- Chassis of a four-wheel welding tractor, carrying 310 N in dust and spatter; 300 yearly.
- Datum: left end, front face, work plate (x, y, z, mm).
- Axles: x 39.5/190.5, z 25; flanged 26×8 bearings, outer faces y 32.5/107.5; wheels 50×16 outboard. Front flanges kept by M5 screws with 15 mm washers, x 59/171, z 25.
- Chain: y 24.5; tensioner screw M5, x 119.7, z 37.9.
- Motor, 36 across: along x, y 63, z 25. Mount under z 52: M5 (146, 57.5/68.5), dowels 4 (155.5, 48.5/77.5).
- Magnet 68×30, centre (115, 101.5), under z 52: M5 at ±26/±8; rod 8 through rear, z 28; its lever's 4 mm stop pin sweeps 100° at radius 18, from −x upwards.
- Top, z 62: slides M5 (15/70, 84.5/108.5); box M4 (167/213, 28/114); handle M6 (125, 83/110); 20 mm cable hole (171, 84).
- Ends: arms M5, y 12/42, z 48; right eye bolt M6, y 100.5, z 25.
- Front shield: M5, x 37/193, z 57.
- Dust cover beneath, z 6.5: M3 (12/218, 38.25/100.5) and (115, 38.25/122).

Nearly every face carries bores or threads, so a casting would still be machined all round. At 300 a year I mill the base from 6061 plate, 230 × 126 × 55.5 mm.

All pockets open downwards and leave a 10 mm deck, enough for full M5 and M6 threads. Their 8.5 mm corners let a 16 mm cutter run round without stopping in the corner. The wheel wells are 58 mm long and leave about 3 mm at the tightest place before or behind a 50 mm wheel, and 2 mm above it.

The axles need two seats in line, so walls of 11.5 and 9 mm stand either side of the motor bay and are bored together. The front seat is 25.985 mm and grips its bearing. The rear one is 26.01 mm, so that bearing can float when the axle warms.

Screws for the magnet and motor mount come from above with their heads sunk 5.5 mm. The lever's stop is an arc-shaped groove in the rear face, so it needs no extra piece. A second row of arm threads at z 28 is spare, but only on the left. On the right an arm there, 23 mm high, would cover z 16.5 to 39.5 and hit the eye bolt, which must stay in for the fall arrester.

The part in build123d (millimetres):

```python
"""Base."""

from math import acos, asin, cos, degrees, dist, pi, radians, sin, tan
from typing import NamedTuple
from build123d import *

PX, NX, PY, NY, PZ, NZ = (1, 0, 0), (-1, 0, 0), (0, 1, 0), (0, -1, 0), (0, 0, 1), (0, 0, -1)
ORIGIN, SIDES, CUT = (0, 0, 0), (-1, 1), Mode.SUBTRACT
PITCH = {3: 0.5, 4: 0.7, 5: 0.8, 6: 1, 8: 1.25}
CLEARANCE = {3: 3.4, 4: 4.5, 5: 5.5, 6: 6.6, 8: 9}
COUNTERBORE = {3: 6.5, 4: 8, 5: 9.5}
RING_PRESS = 0.015
PIN_PRESS = 0.01
RING_SLIP = 0.01
DRILL_POINT = 140


class Drilling(NamedTuple):
    """One hole from its mouth. Kinds: drill, flat (flat floor), ream, bore, tap, chamfer (the mouth alone)."""
    at: tuple
    along: tuple
    d: float
    depth: float
    kind: str = "drill"
    through: bool = False
    lead: float = 0
    pitch: float = 0


def drilled(d, points, along, depth, kind="drill", through=True, lead=0):
    return [Drilling(at, along, d, depth, kind, through, lead) for at in points]


def tapped(m, points, along, depth, through=False, pitch=None):
    return [Drilling(at, along, m, depth, "tap", through, 0, pitch or PITCH[m]) for at in points]


def recessed(d, points, along, depth, kind="flat", lead=0):
    return drilled(d, points, along, depth, kind, False, lead)


def counterbored(m, points, along, depth, head):
    return recessed(COUNTERBORE[m], points, along, head) + drilled(CLEARANCE[m], points, along, depth)


def polar(radius, angle, centre=(0, 0)):
    return centre[0] + radius * cos(radians(angle)), centre[1] + radius * sin(radians(angle))


BASE_L, BASE_W, BASE_BOTTOM, BASE_TOP = 230, 126, 6.5, 62
WALL, POCKET_R = 10, 8.5  # deck and end walls
DECK = BASE_TOP - WALL
MID_X, MID_Y = BASE_L / 2, BASE_W / 2
FRONT_WALL, MOTOR_BAY, REAR_WALL = 32.5, (44, 96), 105  # faces of the two bearing walls
WELL_L, MAGNET_BAY_L, MAGNET_WALL = 58, 82, 8
SUNK = 5.5  # depth of the screw heads in the deck
BEARING_D = 26
FLANGE_D, FLANGE_T = 28.5, 1.5  # F6000
BEARING_SEAT, FLANGE_ROOM = BEARING_D - RING_PRESS, FLANGE_D + 0.5  # N7 in aluminium
CHAIN_PITCH = 6.35
CHAIN_HIGH = 5.8
SPROCKET_TEETH = 14
SPAN_LINKS = 24
SPROCKET_R = CHAIN_PITCH / 2 / sin(pi / SPROCKET_TEETH)
CHAIN_SPAN, WHEELBASE = SPAN_LINKS * CHAIN_PITCH, 151
IDLER_X, DRIVE_X = MID_X - WHEELBASE / 2, MID_X + WHEELBASE / 2
AXLES = (DRIVE_X, IDLER_X)
WHEEL_D = 50
AXLE_Z = WHEEL_D / 2
TENSIONER_D = 20
TENSIONER_THROW = 4
AXLE_TURNS = (0, degrees(asin((CHAIN_SPAN - WHEELBASE) / SPROCKET_R)))
CHAIN_TOPS = [polar(SPROCKET_R, 90 - turn, (x - MID_X, 0)) for x, turn in zip(AXLES, AXLE_TURNS)]
CHAIN_DIP = degrees(acos(dist(*CHAIN_TOPS) / CHAIN_SPAN))
CHAIN_LOW = polar(CHAIN_SPAN / 2, 180 + CHAIN_DIP, CHAIN_TOPS[0])
TENSIONER_AT = (round(MID_X + CHAIN_LOW[0] + TENSIONER_THROW, 1), FRONT_WALL, round(AXLE_Z + CHAIN_LOW[1] + (TENSIONER_D + CHAIN_HIGH) / 2 / cos(radians(CHAIN_DIP)), 1))
AXLE_KEEPER = 19.5
AXLE_KEEPERS = [(x + s * AXLE_KEEPER, FRONT_WALL, AXLE_Z) for x, s in zip(AXLES, SIDES)]
PINION_SEAT = 18.5
MOUNT_T = 20.5
MOUNT_SCREW = (-5.5, 5.5)
MOUNT_DOWEL = (4, 14.5)
MOUNT_X = DRIVE_X - PINION_SEAT - MOUNT_T
MAGNET_Y = 101.5
MAGNET_Z = 28
SHOE_SCREW = (26, 8)
ROD_D = 8
PAST_CENTRE = 10
LEVER_THROW = 90 + PAST_CENTRE
STOP_R, STOP_GROOVE = 18, (4.6, 3.5)
EYE_AT = (BASE_L, (MOTOR_BAY[1] + REAR_WALL) / 2, AXLE_Z)  # lug for a fall arrester
SHIELD_SCREWS = (MID_X - 78, MID_X + 78)
SHIELD_SCREW_Z = 57
COVER_ROWS = ((FRONT_WALL + MOTOR_BAY[0]) / 2, (MOTOR_BAY[1] + REAR_WALL) / 2)
COVER_SCREWS = [*[(x, y) for x in (12, BASE_L - 12) for y in COVER_ROWS], (MID_X, COVER_ROWS[0]), (MID_X, BASE_W - MAGNET_WALL / 2)]
CABLE_WAY = (171, 84)
PLATE_T = 5
ARM_Z = 48
ARM_SCREWS, SPARE_Z = (12, 42), 28
HEIGHT_AT = (-19, 96.5, BASE_TOP + PLATE_T)
FOOT_SCREWS = [(x, s * 12) for x in (34, 89) for s in SIDES]
BOX_AT = (153, 6, BASE_TOP)
BOX_SCREWS = [(x, y) for x in (14, 60) for y in (22, 108)]
GROMMET_HOLE = 20
HANDLE_T = 6
HANDLE_AT = (140, 113, BASE_TOP + HANDLE_T)
HANDLE_SCREWS = ((-15, -30), (-15, -3))
BASE_FOOT_SCREWS = [(HEIGHT_AT[0] + x, HEIGHT_AT[1] + y, BASE_TOP) for x, y in FOOT_SCREWS]
BASE_SUNK_SCREWS = ([(MID_X + a * SHOE_SCREW[0], MAGNET_Y + b * SHOE_SCREW[1], BASE_TOP) for a in SIDES for b in SIDES]
                    + [(MOUNT_X + MOUNT_SCREW[0], MID_Y + s * MOUNT_SCREW[1], BASE_TOP) for s in SIDES])
BASE_DOWELS = [(MOUNT_X + MOUNT_DOWEL[0], MID_Y + s * MOUNT_DOWEL[1], BASE_TOP) for s in SIDES]
BASE_HOLES = (drilled(BEARING_SEAT, [(x, REAR_WALL, AXLE_Z) for x in AXLES], NY, REAR_WALL - FRONT_WALL - FLANGE_T, "bore")
              + drilled(BEARING_D + RING_SLIP, [(x, REAR_WALL, AXLE_Z) for x in AXLES], NY, REAR_WALL - MOTOR_BAY[1], "bore", lead=0.3)
              + recessed(FLANGE_ROOM, [(x, FRONT_WALL, AXLE_Z) for x in AXLES], PY, FLANGE_T)
              + tapped(5, [*AXLE_KEEPERS, TENSIONER_AT], PY, MOTOR_BAY[0] - FRONT_WALL, True)
              + [hole for x, way in ((0, PX), (BASE_L, NX)) for z in (ARM_Z, SPARE_Z)
                 for hole in tapped(5, [(x, ARM_SCREWS[0], z)], way, WALL, True) + tapped(5, [(x, ARM_SCREWS[1], z)], way, 11.5)]
              + tapped(5, [(x, 0, SHIELD_SCREW_Z) for x in SHIELD_SCREWS], PY, 10.5) + tapped(3, [(*at, BASE_BOTTOM) for at in COVER_SCREWS], PZ, 6.5)
              + tapped(5, BASE_FOOT_SCREWS[:3], NZ, WALL, True) + tapped(5, BASE_FOOT_SCREWS[3:], NZ, WALL + 0.5)
              + counterbored(5, BASE_SUNK_SCREWS, NZ, WALL, SUNK) + drilled(4 - PIN_PRESS, BASE_DOWELS, NZ, WALL, "ream", lead=0.3)
              + tapped(4, [(BOX_AT[0] + x, BOX_AT[1] + y, BASE_TOP) for x, y in BOX_SCREWS], NZ, WALL, True)
              + tapped(6, [(HANDLE_AT[0] + x, HANDLE_AT[1] + y, BASE_TOP) for x, y in HANDLE_SCREWS], NZ, WALL, True)
              + drilled(GROMMET_HOLE, [(*CABLE_WAY, BASE_TOP)], NZ, WALL) + recessed(GROMMET_HOLE + 5, [(*CABLE_WAY, BASE_TOP)], NZ, 2.5) + tapped(6, [EYE_AT], NX, 13)
              + drilled(ROD_D, [(MID_X, BASE_W, MAGNET_Z)], NY, MAGNET_WALL, "ream", lead=0.3))


def on(at, way=PZ, x_dir=None):
    """The place at a point with z along way."""
    return Location(Plane(origin=at, x_dir=x_dir or (PY if way[0] else PX), z_dir=way))


def rect(x0, x1, y0, y1, r=0, mode=Mode.ADD):
    with Locations(((x0 + x1) / 2, (y0 + y1) / 2)):
        if r:
            RectangleRounded(x1 - x0, y1 - y0, r, mode=mode)
        else:
            Rectangle(x1 - x0, y1 - y0, mode=mode)


def hole_outline(hole):
    """Half section (radius, depth) of a hole, with its lead-in, the run-out under a thread or reamed seat, and the drill's point."""
    r, depth = hole.d / 2, hole.depth
    points = [(r + hole.lead, 0), (r, hole.lead)] if hole.lead else [(r, 0)]
    points.append((r, depth))
    if hole.through or hole.kind in ("flat", "bore"):
        return [*points, (0, depth)]
    if hole.kind in ("tap", "ream"):
        r -= hole.pitch / 2 or 0.1
        points += [(r, depth), (r, depth := depth + (2.5 * hole.pitch or 1))]
    return [*points, (0, depth + r / tan(radians(DRILL_POINT / 2)))]


def cut_holes(holes):
    cutters = []
    for hole in holes:
        half = Face(Wire.make_polygon([ORIGIN, *[(r, 0, depth) for r, depth in hole_outline(hole)]]))
        cutters.append(on(hole.at, hole.along) * Solid.revolve(half, 360, Axis.Z))
    if cutters:
        add(cutters, mode=CUT)


holes = BASE_HOLES

with BuildPart() as base:
    with BuildSketch(Plane.XY.offset(BASE_BOTTOM)):
        rect(0, BASE_L, 0, BASE_W, 1)
    extrude(amount=BASE_TOP - BASE_BOTTOM)
    with BuildSketch(Plane.XY.offset(BASE_BOTTOM)):  # chain well, motor bay, magnet bay and rear wheel wells
        rect(WALL, BASE_L - WALL, -WALL, FRONT_WALL, POCKET_R)
        rect(WALL, BASE_L - WALL, *MOTOR_BAY, POCKET_R)
        rect(MID_X - MAGNET_BAY_L / 2, MID_X + MAGNET_BAY_L / 2, MID_Y, BASE_W - MAGNET_WALL, POCKET_R)
        for x in (WALL, BASE_L - WALL - WELL_L):
            rect(x, x + WELL_L, REAR_WALL, BASE_W + WALL, POCKET_R)
    extrude(amount=DECK - BASE_BOTTOM, mode=CUT)
    play = degrees((STOP_GROOVE[0] - 4) / 2 / STOP_R)
    with BuildSketch(Plane.XZ.offset(-BASE_W)):  # stop groove of the magnet lever
        with BuildLine(mode=Mode.PRIVATE):
            track = CenterArc((MID_X, MAGNET_Z), STOP_R, 180 - LEVER_THROW + play, LEVER_THROW - 2 * play)
        SlotArc(track, STOP_GROOVE[0])
    extrude(amount=STOP_GROOVE[1], dir=NY, mode=CUT)
    cut_holes(holes)

result = base.part
```
